A deep green, glassy ring finishes the end of a toy robot's dart launcher and surrounds its barrels. Measure everything from the forearm's end face, positive toward the muzzle.

- The end wall runs from 0 to -1.8 mm and has a 44.1 mm hole. It is split lengthwise, and its halves close round the ring.
- Behind the wall, the room is 46.4 mm across, as far as a rib with a 42.5 mm opening. The rib's front face is at -3.7 at the split and, by its draft, at -3.45 at top and bottom.
- A white rim is fitted from behind. It is 35 mm across in front, with a 38.4 mm flange whose front face is at 12.6 and whose back rests on the barrels' face plate at 11.4.
- The barrels' face plate, 38.6 mm across, lies at 9.8 to 11.4 inside the ring.
- It must take knocks, and 20 N from a child's hand.
- 60,000 a year.

Polycarbonate gives the glassy green and stands knocks at the exposed end of an arm. The ring is round and open at both ends, so a simple two-part mould makes it, parted and gated at the flange, where the forearm hides the mark.

The body is 44 mm across where it leaves the forearm, and tapers to 41.6 at the front, 14 mm out. The taper also frees it from the mould. At the back, a 46 mm flange, 1.4 mm thick, sits between end wall and rib with 0.5 mm of play in all at the split, and 0.25 mm at top and bottom, where the rib's draft brings it closer. The two forearm halves trap it, so it needs neither glue nor screw. A pull meets the full circle of the end wall. A push goes through the rim to the barrels' face plate, and the rib, 0.05 mm behind the flange at top and bottom, backs it up.

In front, a 1.4 mm lip turns in to a 35.2 mm opening. The rim passes through it from behind until its flange meets the lip, where it is glued. The wall is 1.5 to 1.7 mm thick, which leaves room for the barrels' face plate.

CAD program (CadQuery, mm):

```python
"""Muzzle ring. z runs up the forearm, away from the muzzle; the forearm's end face is at z = -52."""

import cadquery as cq

WALL = 1.8
SNOUT_END = -52
MUZZLE_R = 22
MUZZLE_END = -66
RIM_R = 17.5

top = SNOUT_END + WALL + 1.6
ring = (
    cq.Workplane("XZ")
    .polyline([
        (RIM_R + 0.1, MUZZLE_END), (MUZZLE_R - 1.2, MUZZLE_END), (MUZZLE_R, SNOUT_END), (MUZZLE_R, top - 1.4),
        (MUZZLE_R + 1, top - 1.4), (MUZZLE_R + 1, top), (MUZZLE_R - 1.5, top),
        (MUZZLE_R - 2.6, MUZZLE_END + 1.4), (RIM_R + 0.1, MUZZLE_END + 1.4),
    ])
    .close()
    .revolve(360, (0, 0), (0, 1))
    .faces("<Z").edges(cq.selectors.RadiusNthSelector(-1)).fillet(1.5)
)

result = ring
```
